- **Job:** hold 4.0 mL of light-sensitive sample below the neck while an autosampler needle draws from it. The level must stay visible.
- **Datum:** tray floor, z = 0. Rim at z = 45 ± 0.5 mm.
- **Tray:** pocket bore 15.2 to 15.5 mm, up to z = 20. Must stand alone on a 10° slope.
- **Cap:** 13-425, one right-hand start, pitch 2.12 mm; crest 12.75 to 13.06 mm, root 11.23 to 11.53 mm. Skirt reaches z = 37.
- **Septum:** 12 mm across; needs a rim flat at least 0.5 mm wide.
- **Through the mouth:** 8.0 mm inserts; needle down to z = 3.
- **Brief peak loads:** 0.6 N m torque, 226 N up on the thread, 236 N down on the rim. Vapour adds 1 bar inside.
- **Exposure:** water, alcohols, acetonitrile, chlorinated solvents; -80 to 200 °C.
- **Quantity:** 5 million a year.

Solvents, heat and light together point to amber Type I borosilicate. At this volume, about 10 vials a minute round the clock, I form it from drawn tube on an automatic rotary vial machine, roll the thread against a mandrel, then anneal it.

A 14.7 mm body with a 1.0 mm wall clears the pocket and holds about 4.27 mL below the neck. The neck narrows to 11.4 mm outside and 8.6 mm inside, which passes the insert and leaves a 0.6 mm flat on the rim. The shoulder blend starts 8.67 mm below the rim, so the cap skirt stays clear.

The thread is a round ridge of two turns, 12.9 mm over the crest. A 0.3 mm root blend eases the stress from cap pull, and faded ends let the cap start without chipping the glass.

The underside is hollowed 0.4 mm, so the vial stands on a ring out to 11.7 mm diameter and tips at about 15°. Inside, the lens left by closing the tube tops out at z = 1.5, below the needle.

CAD program (FreeCAD, mm):

```python
"""Vial."""

import math
import FreeCAD as App
import Part
from FreeCAD import Vector

BODY_D = 14.7
HEIGHT = 45
WALL = 1
HEEL_R = 1.5
FLOOR = 1.2  # top of the floor above the heel
FLOOR_R = 1
PUSH_UP_D = 10  # hollow underside, so that the vial stands on its heel
PUSH_UP_H = 0.4
PIP_D = 6  # lens of glass where the tube melted shut: a crown half as wide, which flows into the floor
PIP_H = 0.3
NECK_H = 9.4  # rim to the top of the cone
SHOULDER_ANGLE = 40  # from the axis
SHOULDER_R = 3
NECK_BLEND_R = 2
NECK_D = 11.4  # 13-425: 11.23 to 11.53
BORE_D = 8.6
MOUTH_R = 0.5  # lead-in for tips and inserts
RIM_R = 0.3
THREAD_D = 12.9  # 13-425: 12.75 to 13.06
PITCH = 2.12
TURNS = 2
THREAD_DROP = 2  # rim to the crest at its upper end
CREST_R = 0.4
FLANK_ANGLE = 20
ROOT_R = 0.3  # blends the ridge into the neck all round
SINK = 0.3  # the foot of the ridge lies this far inside the neck
RUN_OUT_R = 4  # each end of the ridge curves into the neck
RUN_OUT_ANGLE = 70
THREAD_START = 90  # both ends of the ridge lie at the back
SLOPE = math.tan(math.radians(SHOULDER_ANGLE))
NECK_Z = HEIGHT - NECK_H
SHOULDER_Z = NECK_Z - (BODY_D - NECK_D) / 2 / SLOPE
ROOM_D = BODY_D - 2 * WALL
ROOM_Z = SHOULDER_Z - WALL * math.tan(math.radians(SHOULDER_ANGLE / 2))
BORE_Z = ROOM_Z + (ROOM_D - BORE_D) / 2 / SLOPE
THREAD_TOP = HEIGHT - THREAD_DROP
THREAD_BOTTOM = THREAD_TOP - TURNS * PITCH
FLANK = math.radians(FLANK_ANGLE)
CREST_HALF = CREST_R * math.tan(math.pi / 4 - FLANK / 2)  # half widths of the ridge, before its blends
ROOT_HALF = CREST_HALF + (THREAD_D - NECK_D) / 2 * math.tan(FLANK)
OUTSIDE = [(BODY_D / 2, 0, HEEL_R), (BODY_D / 2, SHOULDER_Z, SHOULDER_R),
           (NECK_D / 2, NECK_Z, NECK_BLEND_R), (NECK_D / 2, HEIGHT, RIM_R)]
INSIDE = [(ROOM_D / 2, FLOOR, FLOOR_R), (ROOM_D / 2, ROOM_Z, SHOULDER_R - WALL),
          (BORE_D / 2, BORE_Z, NECK_BLEND_R + WALL), (BORE_D / 2, HEIGHT, MOUTH_R)]


def swell(d, h, z):
    """The two arcs of a shallow mound, h above z on the axis, that runs out level at diameter d."""
    radius = ((d / 4) ** 2 + (h / 2) ** 2) / h
    half = math.asin(d / 4 / radius) / 2
    across, drop = radius * math.sin(half), radius * (1 - math.cos(half))
    middle = Vector(d / 4, 0, z + h / 2)
    crown = Part.Arc(Vector(0, 0, z + h), Vector(across, 0, z + h - drop), middle)
    foot = Part.Arc(middle, Vector(d / 2 - across, 0, z + drop), Vector(d / 2, 0, z))
    return crown.toShape(), foot.toShape()


def rounded_path(start, corners, end):
    """Edges from start to end by way of the corners (r, z, blend), each rounded with its blend radius."""
    points = [start] + [Vector(r, 0, z) for r, z, _ in corners] + [end]
    edges = []
    last = start
    for i, (_, _, blend) in enumerate(corners, 1):
        corner = points[i]
        back = (points[i - 1] - corner).normalize()
        ahead = (points[i + 1] - corner).normalize()
        half = back.getAngle(ahead) / 2
        setback = blend / math.tan(half)
        arc_start = corner + back * setback
        arc_end = corner + ahead * setback
        arc_middle = corner + (back + ahead).normalize() * (blend / math.sin(half) - blend)
        edges.append(Part.LineSegment(last, arc_start).toShape())
        edges.append(Part.Arc(arc_start, arc_middle, arc_end).toShape())
        last = arc_end
    edges.append(Part.LineSegment(last, end).toShape())
    return edges


def thread_ridge():
    """The round right-hand ridge, wound upward from +x, with a run-out at each end."""
    crest_x = THREAD_D / 2 - CREST_R + CREST_R * math.sin(FLANK)
    crest_z = CREST_R * math.cos(FLANK)
    low = Vector(crest_x, 0, THREAD_BOTTOM - crest_z)
    high = Vector(crest_x, 0, THREAD_BOTTOM + crest_z)
    crest = Part.Arc(low, Vector(THREAD_D / 2, 0, THREAD_BOTTOM), high).toShape()
    foot_r, foot_half = NECK_D / 2 - SINK, ROOT_HALF + SINK * math.tan(FLANK)
    sides = Part.makePolygon([high, Vector(foot_r, 0, THREAD_BOTTOM + foot_half),
                              Vector(foot_r, 0, THREAD_BOTTOM - foot_half), low])
    profile = Part.Wire([crest] + sides.Edges)

    helix = Part.makeHelix(PITCH, TURNS * PITCH, NECK_D / 2)
    helix.translate(Vector(0, 0, THREAD_BOTTOM))
    ridge = Part.Wire(helix.Edges).makePipeShell([profile], True, True)

    ends = sorted([f for f in ridge.Faces if isinstance(f.Surface, Part.Plane)],
                  key=lambda f: f.CenterOfMass.z)
    run_outs = [end.revolve(Vector(THREAD_D / 2 - RUN_OUT_R, 0, 0), Vector(0, 0, way), RUN_OUT_ANGLE)
                for end, way in zip(ends, (-1, 1))]
    return ridge.fuse(run_outs)


corners = OUTSIDE + INSIDE[::-1]
push_up, push_up_foot = swell(PUSH_UP_D, PUSH_UP_H, 0)
pip, pip_foot = swell(PIP_D, PIP_H, FLOOR)
wall = rounded_path(Vector(PUSH_UP_D / 2, 0, 0), corners, Vector(PIP_D / 2, 0, FLOOR))
axis = Part.LineSegment(Vector(0, 0, FLOOR + PIP_H), Vector(0, 0, PUSH_UP_H)).toShape()
profile = Part.Face(Part.Wire([push_up, push_up_foot] + wall + [pip_foot, pip, axis]))
vial = profile.revolve(Vector(0, 0, 0), Vector(0, 0, 1), 360)

ridge = thread_ridge()
ridge.rotate(Vector(0, 0, 0), Vector(0, 0, 1), THREAD_START)
vial = vial.fuse(ridge)

# the curves where the ridge meets the neck
roots = [e for e in vial.Edges
         if all(abs(math.hypot(v.X, v.Y) - NECK_D / 2) < 0.01 for v in e.Vertexes)
         and isinstance(e.Curve, Part.BSplineCurve)]
result = vial.makeFillet(ROOT_R, roots)
Part.show(result)
```
